- Carries a reel of solder wire, which must turn freely as the wire is drawn off.
- Datum: front face of a vertical 6 mm plate, at the spindle's axis. The plate has a 6.6 mm hole there, and the back is open to a key.
- Plastic reel: 19.3 mm bore, 63 mm wide, 66 mm across, 0.78 kg when full.
- A loose collar (25 mm across, 12 mm long, 10.1 mm bore) keeps the reel on. Its M4 set screw sits halfway along it. The reel needs about 1 mm of end play.
- The plate travels sideways at up to 600 mm/s, with starts and stops.
- Users change reels with one small key. 300 a year are needed.

The reel weighs 7.7 N and hangs about 32 mm off the plate: 245 N mm, which is little for a 19 mm bar. Its bore sets the diameter, with 0.3 mm of play for free turning. Aluminium keeps weight off a moving plate and runs well against a plastic reel.

It is turned from bar. The 19 mm part with its tapered end is 64 mm long, so a 63 mm reel has 1 mm of end play. The taper, down to 17 mm, helps the reel on. Then a 10 mm journal, 9 mm long, takes the collar against a shoulder. The collar can't be pushed up against the reel, and its set screw lands 6 mm along the journal.

The foot is faced square and tapped M6, 12 mm deep, for one screw from behind the plate. The full 19 mm face resists tipping.

The model, in FreeCAD:

```python
"""Spool spindle, drawn standing on its foot: the origin is on the plate's front face, and z runs along the axis, away from the plate."""

import FreeCAD as App
import Part
from FreeCAD import Vector

UP = Vector(0, 0, 1)
PITCH = {2: 0.4, 3: 0.5, 4: 0.7, 5: 0.8, 6: 1, 8: 1.25, 10: 1.5}  # ISO 261 coarse
CORE = {2: 1.6, 3: 2.5, 4: 3.3, 5: 4.2, 6: 5, 8: 6.8, 10: 8.5}
SPOOL_L = 63
SPINDLE_D = 19


def lathe(profile):
    """A solid of revolution about z, from (diameter, z) corners."""
    points = [Vector(d / 2, 0, z) for d, z in profile]
    half = Part.Face(Part.makePolygon(points + points[:1]))
    return half.revolve(Vector(0, 0, 0), UP, 360)


def drill(shape, d, spot, way, depth, point=False):
    shape = shape.cut(Part.makeCylinder(d / 2, depth, spot, way))
    if point:
        shape = shape.cut(Part.makeCone(d / 2, 0, 0.3 * d, spot + way * depth, way))
    return shape


def tap(shape, d, spot, way, depth):
    """Blind threads, drilled three pitches deeper."""
    shape = drill(shape, d, spot, way, depth)
    return drill(shape, CORE[d], spot, way, depth + 3 * PITCH[d], point=True)


SPINDLE_THREAD = 12
SPINDLE = [(SPINDLE_D, 0), (SPINDLE_D, SPOOL_L), (SPINDLE_D - 2, SPOOL_L + 1), (10, SPOOL_L + 1), (10, SPOOL_L + 9.5), (9, SPOOL_L + 10)]

spindle = lathe([(0, 0), *SPINDLE, (0, SPINDLE[-1][1])])
spindle = tap(spindle, 6, Vector(0, 0, 0), UP, SPINDLE_THREAD)

result = spindle.removeSplitter()
Part.show(result)
```
